An absorbance detector sends light through a small flow cell by two light guides. Design the block that holds cell and guides in line on a steel shelf.

- Datum: the cell's axis and the shelf's top face.
- The cell is a cylinder 16 mm across and 20 mm high that stands on the shelf. Its windows face front and rear, 10 mm up.
- Tube fittings screw into the cell from above and below by hand; the shelf has a 14 mm hole under it.
- Light guides are 2.4 mm across and must point squarely at the windows.
- Shelf holes for M3 screws lie at (5.5, 14) and (-5.5, -14) mm, with y toward the rear.
- A neighbouring cell begins 26 mm to the left; the right side is open for a key.
- The cell comes out for cleaning without disturbing the block.
- Salty drips.
- 400 a year.

Salty drips and light loads suit acetal, which doesn't corrode and takes threads directly. The block's plain outline and straight holes are quick to mill, so 400 a year don't need a mould.

A 16.1 mm bore runs right through, so both fittings stay accessible and the cell lifts out upward. An M3 set screw from the open right side holds the cell while its fittings are tightened.

The block is 52 mm long in the direction of the light. That gives each guide about 18 mm of its 2.5 mm hole, long enough to point it at the window. Across, 28 mm is enough round the bore and leaves 12 mm to the neighbouring cell. The corners are cut back.

The two shelf screws enter threads 8 mm deep. They end just below the guides' holes and lie to one side of them, so neither breaks into the other.

Holes of 2.4 mm, the guides' own size, would leave no play to push them in. At 2.5 mm they slide in, and a guide can tilt by only 0.3 degrees. A plain hole wouldn't keep a guide from sliding back out, so each has an M3 thread from the top face down into it, 18 mm in front of or behind the cell's axis, for a nylon set screw 8 mm long that is tightened lightly on the guide.

The part in CadQuery (millimetres):

```python
"""Cell holder."""

import cadquery as cq

HOLDER_SCREWS = [(5.5, 14), (-5.5, -14)]

holder = (
    cq.Workplane("XY")
    .polyline([(-6, -26), (6, -26), (14, -12), (14, 12), (6, 26), (-6, 26), (-14, 12), (-14, -12)])
    .close()
    .extrude(20)
    .edges("|Z")
    .fillet(3)
)
holder = holder.cut(cq.Workplane("XY").circle(16.1 / 2).extrude(20))
holder = holder.cut(cq.Workplane("XY").pushPoints(HOLDER_SCREWS).circle(3 / 2).extrude(8))
holder = holder.cut(cq.Workplane("YZ", origin=(14, 0, 10)).circle(3 / 2).extrude(-7))

# for the light guides
holder = holder.cut(cq.Workplane("XZ", origin=(0, -26, 10)).circle(2.5 / 2).extrude(-19))
holder = holder.cut(cq.Workplane("XZ", origin=(0, 26, 10)).circle(2.5 / 2).extrude(19))

# for the nylon set screws that hold them
holder = holder.cut(
    cq.Workplane("XY", origin=(0, 0, 10)).pushPoints([(0, -18), (0, 18)]).circle(3 / 2).extrude(10)
)

result = holder
```
